When a cable head is pushed onto its gauge, the pins push the sockets back. This part holds them in place from behind. Datum: its front face z = 0, on the housing's floor, +z toward the gauge; mm.

- Four power sockets at (9, 0), (3.5, 3.5), (3.5, -3.5) and (3.5, -10), in insulator bores at least 4.95 wide. Their rear shoulders, 4.2 across, lie at z = 7. Solder tails 2.4 across run back from there to z = 1, with the wires behind.
- Up to 10 N of push on each socket.
- A fifth socket's PTFE spacer (7.9 across, bore 3) and 9 mm screen tube stand on the plate at (-12, 0). A 1.8 mm coax and its braid pass there.
- An earth tab, 4.8 x 0.8, passes at x = 15.05.
- Three 2.9 mm screws at radius 13.5, at 28°, 120° and 240°.
- Room: 45 mm across.
- 565 V between tails, 5.7 mm creepage, 120 °C.

The sockets' shoulders lie 7 mm ahead of the plate, deep in narrow bores, so the plate reaches them with four sleeves. It is moulded in PPS-GF40, which insulates and stays stiff at 120 °C.

The disc is 37 mm across and 2 mm thick. Each sleeve is 4.8 mm outside and 7 mm long, with a 3 mm bore that clears the solder tail. Ten newtons on the 7 mm² that bear on the shoulder is only about 1.5 MPa.

The sleeves also lengthen the path between live tails. A tail ends 3 mm inside the back face, so the creepage from grid to filament is 2 × 3 + 6.5 - 3.2 = 9.3 mm.

At the collector, a slot 3.2 mm wide passes coax and braid but still supports spacer and screen. A second slot, 1.1 x 5.2 mm, passes the earth tab. Bores and sleeves are drafted so that the core pins draw out.

CAD program (build123d, mm):

```python
"""Backing plate. Here z = 0 is its back face; the brief's datum, the front face, lies at z = 2."""

from math import cos, radians, sin, tan
from build123d import *

WALL, PLAY = 2, 0.2
DRAFT, FINE_DRAFT = 1, 0.5
CLEAR_D = 3.2
ROW_X, ROW_NEAR, ROW_END = 3.5, 3.5, 10
POWER = {"COM": (9, 0), "FIL1": (ROW_X, ROW_NEAR), "FIL2": (ROW_X, -ROW_NEAR), "GRID": (ROW_X, -ROW_END)}
ION_X = -12
FACE_SCREW_R = 13.5
FACE_SCREW_AT = (120, -120, 28)
PLATE_D, SLEEVE_D, SLEEVE_BORE = 37, 4.8, 3
BODY_Z = 5
SCREEN_D = 9
SPACER_L = BODY_Z + WALL
LEAF_T = 0.8
LEAF_X = 15.05
BLADE_W = 4.8


def lean(height, angle=FINE_DRAFT):
    return height * tan(radians(angle))


def polar(radius, angle):
    return radius * cos(radians(angle)), radius * sin(radians(angle))


FACE_SCREWS = [polar(FACE_SCREW_R, at) for at in FACE_SCREW_AT]

# Threaded on the leads; its sleeves hold the power sockets deep in their bores, for over 9 mm of creepage
with BuildPart() as plate:
    with BuildSketch():
        Circle(PLATE_D / 2)
    extrude(amount=WALL, taper=DRAFT)
    with BuildSketch(Plane.XY.offset(WALL)), Locations(*POWER.values()):
        Circle(SLEEVE_D / 2)
    extrude(amount=SPACER_L, taper=FINE_DRAFT)
    with BuildSketch(), Locations(*POWER.values()):
        Circle(SLEEVE_BORE / 2 + lean(WALL + SPACER_L))
    extrude(amount=WALL + SPACER_L, taper=FINE_DRAFT, mode=Mode.SUBTRACT)
    # Screw holes, and slots for the coax with its braid and for the earth tab
    with BuildSketch():
        with Locations(FACE_SCREWS):
            Circle(CLEAR_D / 2)
        with Locations((ION_X + SCREEN_D / 4, 0)):
            SlotCenterToCenter(SCREEN_D / 2, CLEAR_D)
        with Locations((LEAF_X - PLAY / 2, 0)):
            Rectangle(LEAF_T + 0.3, BLADE_W + 2 * PLAY)
    extrude(amount=WALL, mode=Mode.SUBTRACT)

result = plate.part
```
